One M2 screw holds the front unit of a connector in its shell, and this plate is what it screws into. x is measured from the screw's axis, rearward; z is up from the connector's axis.

The plate lies inside a thin metal sleeve, bore Ø14.9, that has an open slot 4.1 mm wide along its top. Tightening must clamp the sleeve up against the shell. The screw's tip reaches down to z = 5.1. The plate must also keep the plastic insert below it from being pulled forward with 50 N; you may have a pocket in it.

Users need a place to solder an earth wire. It must be behind the insert, which ends at x = 3.9, and by x = 10.

Live contacts lie on both sides from y = ±2.3 outward, up to z = 2.1, with 1.5 mm corner radii. Ahead of x = -1.9 their sprung catches reach up to z = 2.9, from y = ±4.3 outward. Stay 1 mm away from them. 500,000 a year.

The plate has to clamp, block and take solder, and a bent strip does all three. It is stamped from 1 mm DC01 steel in a progressive die and tinned for soldering.

It forms a bridge 8 mm long and 5.2 mm wide. Across the 4.1 mm slot that leaves 0.55 mm on either side to press up on the sleeve. The strip alone would give the screw 2.5 pitches of thread, so a collar is extruded downward and tapped; with it there are 1.8 mm, or 4.5 pitches.

The front leg goes down to z = 2.9 in the insert's pocket and blocks a forward pull. Both legs also stiffen the bridge. The rear leg turns back at its foot into a 3.6 mm wide tag with a 1.4 mm hole, 7.2 mm behind the screw.

The nearest contact corner is 1.1 mm from the plate's lower edge, and the catches are 1.7 mm from it.

The part in FreeCAD (millimetres):

```python
"""Threaded plate. A bridge with a tapped collar, whose edges clamp the barrel, the thin metal sleeve, to the shell; its rear leg runs on as the earth tag."""

from math import cos, radians, sin, sqrt
import FreeCAD as App
import Part
from FreeCAD import Vector

PLAY = 0.1
BARREL_R = 7.85
BARREL_T = 0.4
BARREL_X = 0.5
BARREL_BORE = BARREL_R - BARREL_T
STROKE = 10.5
PIVOT_Z = 5.6
PIVOT_R = 0.95
PIVOT_X = BARREL_X + BARREL_T + PLAY + PIVOT_R  # the pivot of the connector's latch; its x is from the connector's front, not from the screw
FOOT_X, FOOT_Z = 12.4, 4.8  # the latch's foot at rest, measured likewise; pressed, it lands on the insert's floor, and the plate's legs end level with that
CHANNEL_FLOOR = PIVOT_Z - (FOOT_X - PIVOT_X) * sin(radians(STROKE)) - (PIVOT_Z - FOOT_Z) * cos(radians(STROKE))
THREAD = 2
PLATE_T, PLATE_L, PLATE_W, PLATE_BEND, COLLAR_H = 1, 8, 5.2, 0.5, 0.8
PLATE_TOP, PLATE_FOOT = sqrt(BARREL_BORE**2 - (PLATE_W / 2) ** 2), CHANNEL_FLOOR
TAG_X, TAG_W, TAG_HOLE_X, TAG_HOLE = 5, 3.6, 7.2, 1.4

outer, inner = PLATE_L / 2, PLATE_L / 2 - PLATE_T
under, tag_top, tag_end = PLATE_TOP - PLATE_T, PLATE_FOOT + PLATE_T, TAG_HOLE_X + TAG_W


def bend(shape, radius, corners):
    """Round the edges that cross the strip at the given (x, z) corners."""
    middles = [Vector(x, 0, z) for x, z in corners]
    edges = [e for e in shape.Edges if any(e.CenterOfMass.distanceToPoint(m) < 1e-3 for m in middles)]
    return shape.makeFillet(radius, edges)


# bent strip: inside bends first, then the outside ones
profile = [
    (-outer, PLATE_FOOT), (-outer, PLATE_TOP), (outer, PLATE_TOP), (outer, tag_top), (tag_end, tag_top),
    (tag_end, PLATE_FOOT), (inner, PLATE_FOOT), (inner, under), (-inner, under), (-inner, PLATE_FOOT),
]
points = [Vector(x, -PLATE_W / 2, z) for x, z in profile]
plate = Part.Face(Part.makePolygon(points + points[:1])).extrude(Vector(0, PLATE_W, 0))
plate = bend(plate, PLATE_BEND, [(-inner, under), (inner, under), (outer, tag_top)])
plate = bend(plate, PLATE_BEND + PLATE_T, [(-outer, PLATE_TOP), (outer, PLATE_TOP), (inner, PLATE_FOOT)])

# outline from above, with the narrower, round-ended tag and its hole
sides = Part.makePolygon([
    Vector(TAG_HOLE_X, TAG_W / 2, 0), Vector(TAG_X, TAG_W / 2, 0), Vector(TAG_X, PLATE_W / 2, 0),
    Vector(-TAG_X, PLATE_W / 2, 0), Vector(-TAG_X, -PLATE_W / 2, 0),
    Vector(TAG_X, -PLATE_W / 2, 0), Vector(TAG_X, -TAG_W / 2, 0), Vector(TAG_HOLE_X, -TAG_W / 2, 0),
])
tag_round = Part.Arc(
    Vector(TAG_HOLE_X, -TAG_W / 2, 0), Vector(TAG_HOLE_X + TAG_W / 2, 0, 0), Vector(TAG_HOLE_X, TAG_W / 2, 0)
).toShape()
tag_hole = Part.makeCylinder(TAG_HOLE / 2, BARREL_R, Vector(TAG_HOLE_X, 0, 0))
outline = Part.Face(Part.Wire(sides.Edges + [tag_round])).extrude(Vector(0, 0, BARREL_R)).cut(tag_hole)

# tapped collar, hanging below the bridge
collar = Part.makeCylinder((THREAD + PLATE_T) / 2, PLATE_T + COLLAR_H, Vector(0, 0, under - COLLAR_H))
thread = Part.makeCylinder(THREAD / 2, BARREL_R)

result = plate.common(outline).fuse(collar).cut(thread).removeSplitter()
Part.show(result)
```
